The wheeled stand of a chromatography column has a 316L crossbar at the back, 75 mm high and 80 mm deep, and needs the leg that runs forward from its right-hand end and carries two castors. Measured from the stand's middle (x) and forward from the crossbar's rear face (y), the crossbar's end slopes from x 195 at y 0 to x 213 at y 80 mm, and the castor stems stand at x 233, y 42 and x 281, y 517 mm, each in a threaded boss that needs a 22 mm hole from below and 26 mm of height. Stand and full column weigh 54 kg and may rock on two castors, so on a 10° ramp one can carry 330 N, 28 mm beside its stem; salt buffer and 70% ethanol get on everything, and we build 100 stands a year.

The front castor pushes up with 330 N, up to 465 mm ahead of the crossbar, which bends the leg with 153 N m. I use 316L box section, 55 × 75 mm with a 3 mm wall, rolled, mitred and drilled. Its section modulus is 15.5 cm³, so the stress is only 10 MPa. The 75 mm height matches the crossbar, so the two weld together flush.

A straight leg laid along the crossbar's sloping end would pass the front stem's place by about 60 mm. The leg therefore curves at a radius of 1,975 mm and ends almost straight ahead. Both 22 mm holes lie on the curve's centre line, so the stems load the middle of the section. They go through the lower wall only, which keeps the top closed to spills.

Both ends are mitred at the same 13.85°, so one size of cap closes either.

CAD program (CadQuery, mm):

```python
"""Right leg. The origin is the centre of its curve, at half its height, with z up.

To place it on the stand, with x to the right as seen from the front and y to the rear,
turn it 6 degrees anticlockwise as seen from above, then set the origin at x -1693.5,
476 mm ahead of the crossbar's rear face.
"""

from math import cos, radians, sin
import cadquery as cq

WALL = 3
CORNER_R = 3
BASE_H = 75
LEG_W, LEG_R, LEG_SWEEP, LEG_SPLAY = 55, 1975, 15.7, 6
BOSS_ANGLES = (6.7, -7.2)
BOSS_D = 22


def polar(r, angle):
    return r * cos(radians(angle)), r * sin(radians(angle))


BOSS_PLACES = [polar(LEG_R, a) for a in BOSS_ANGLES]
LEG_ENDS = [
    cq.Plane(
        origin=(*polar(LEG_R, s * LEG_SWEEP / 2), 0),
        xDir=(*polar(1, -s * LEG_SPLAY), 0),
        normal=(*polar(1, s * (90 - LEG_SPLAY)), 0),
    )
    for s in (1, -1)
]


def box_section(w, h):
    return (
        cq.Sketch()
        .rect(w, h)
        .vertices()
        .fillet(CORNER_R)
        .reset()
        .rect(w - 2 * WALL, h - 2 * WALL, mode="s")
    )


start = cq.Plane(
    origin=(0, 0, 0),
    xDir=(*polar(1, -LEG_SWEEP), 0),
    normal=(*polar(1, -LEG_SWEEP - 90), 0),
)
leg = (
    cq.Workplane(start)
    .placeSketch(box_section(LEG_W, BASE_H).moved(cq.Location((LEG_R, 0, 0))))
    .revolve(2 * LEG_SWEEP, (0, 0, 0), (0, 1, 0))
)
for end in LEG_ENDS:
    leg = leg.cut(cq.Workplane(end).rect(400, 400).extrude(400))

bosses = (
    cq.Workplane("XY", origin=(0, 0, -BASE_H / 2))
    .pushPoints(BOSS_PLACES)
    .circle(BOSS_D / 2)
    .extrude(BASE_H / 2)
)

result = leg.cut(bosses)
```
